A servo motor and a strain-wave gear sit back to back in a robot's hand, and this plate joins them, in line, inside a 79 mm bore.

The motor has a 30 mm pilot, 2.5 mm high, M4 holes on a 46 mm circle, and a peak torque of 1 N m. The gear has a 48 mm pilot, 3 mm high, and six M4 screws on a 71 mm circle that run on through the plate into the hand; they hold 35 N m. The gear's input hub, 16 mm across, sits on the motor's shaft and reaches 6 mm past the gear's mounting face toward the motor, where it must not touch the pilot. Its M3 set screw, 3 mm past that face, has to be tightened from the side after the motor is on and before the gear's case is, with the plate still outside the hand. The gear's grease must stay in. Make 400 a year.

The hub decides the thickness. It reaches 6 mm into the plate and the motor's pilot 2.5 mm from the other side, so a 10 mm plate leaves 1.5 mm between them.

Both pilots have to be in line, which makes this a lathe job: a disc of aluminium 6061-T6, 0.04 mm under the 79 mm bore, with a 30 mm hole for the motor and a 48 mm recess, 3.5 mm deep, for the gear.

Six 4.5 mm holes let the gear's screws through. Two M4 threads, opposite each other, hold the motor; at 1 N m each sees only about 22 N. They lie on the 46 mm circle, clear of the through holes.

A 2.5 mm hole runs in from the rim, 7 mm above the motor's face and level with the set screw, and lets a key through. Its mouth is tapped M3, so a short plug can shut the grease in afterwards. The motor's two threads open into the gear's recess as well, so their screws go in with thread locker, and liquid sealant goes on the plug's thread and on the faces of motor and gear.

The part in FreeCAD (millimetres):

```python
"""Motor plate of J6, the robot's sixth axis. z = 0 is the motor's face, z = 10 the gear's mounting face."""

import math
import FreeCAD as App
import Part
from FreeCAD import Vector

X, Z = Vector(1, 0, 0), Vector(0, 0, 1)


def polar(r, angle):
    return r * math.cos(math.radians(angle)), r * math.sin(math.radians(angle))


def ring(count, circle):
    return [polar(circle / 2, 360 * (k + 0.5) / count) for k in range(count)]


TAP_DRILL = {3: 2.5, 4: 3.3, 5: 4.2, 6: 5, 8: 6.8, 10: 8.5, 12: 10.5, 14: 12}
CLEAR = {3: 3.4, 4: 4.5, 5: 5.5, 6: 6.6, 8: 9, 10: 11, 14: 15.5, 16: 18}
PLAY = 0.04  # comes off every spigot and keyed shaft
LEAD_IN = 0.5

MOTOR_CIRCLE, MOTOR_SCREW, MOTOR_PILOT = 46, 4, 30
WAVE_FLANGE, WAVE_PILOT = 79, 48
WAVE_CASE_HOLES = (6, 71, 4)  # count, circle, screw
KEY_HOLE_PLUG = (3, 4)
THICKNESS = 10
SEAT = 6.5  # height of the floor under the gear's pilot


def revolved(points):
    """A solid about z from its half section (r, z)."""
    section = [Vector(r, 0, z) for r, z in points]
    face = Part.Face(Part.makePolygon(section + section[:1]))
    return face.revolve(Vector(0, 0, 0), Z, 360)


outer = (WAVE_FLANGE - PLAY) / 2
bore = MOTOR_PILOT / 2
recess = WAVE_PILOT / 2

plate = revolved([
    (bore + LEAD_IN, 0),
    (bore, LEAD_IN),
    (bore, SEAT - LEAD_IN),
    (bore + LEAD_IN, SEAT),
    (recess, SEAT),
    (recess, THICKNESS - LEAD_IN),
    (recess + LEAD_IN, THICKNESS),
    (outer - LEAD_IN, THICKNESS),
    (outer, THICKNESS - LEAD_IN),
    (outer, LEAD_IN),
    (outer - LEAD_IN, 0),
])

# Clearance holes for the gear's case screws
for x, y in ring(*WAVE_CASE_HOLES[:2]):
    plate = plate.cut(Part.makeCylinder(CLEAR[WAVE_CASE_HOLES[2]] / 2, 11, Vector(x, y, 0), Z))

# Threads for the motor's screws, laid out as seen from the motor
for x, y in ring(4, MOTOR_CIRCLE)[::2]:
    plate = plate.cut(Part.makeCylinder(MOTOR_SCREW / 2, 12, Vector(x, -y, 0), Z))

# lets a key reach the hub's set screw
key_start = Vector(-WAVE_FLANGE / 2, 0, 7)
plate = plate.cut(Part.makeCylinder(TAP_DRILL[KEY_HOLE_PLUG[0]] / 2, 25, key_start, X))
plate = plate.cut(Part.makeCylinder(KEY_HOLE_PLUG[0] / 2, 5.5, key_start, X))

result = plate
Part.show(result)
```
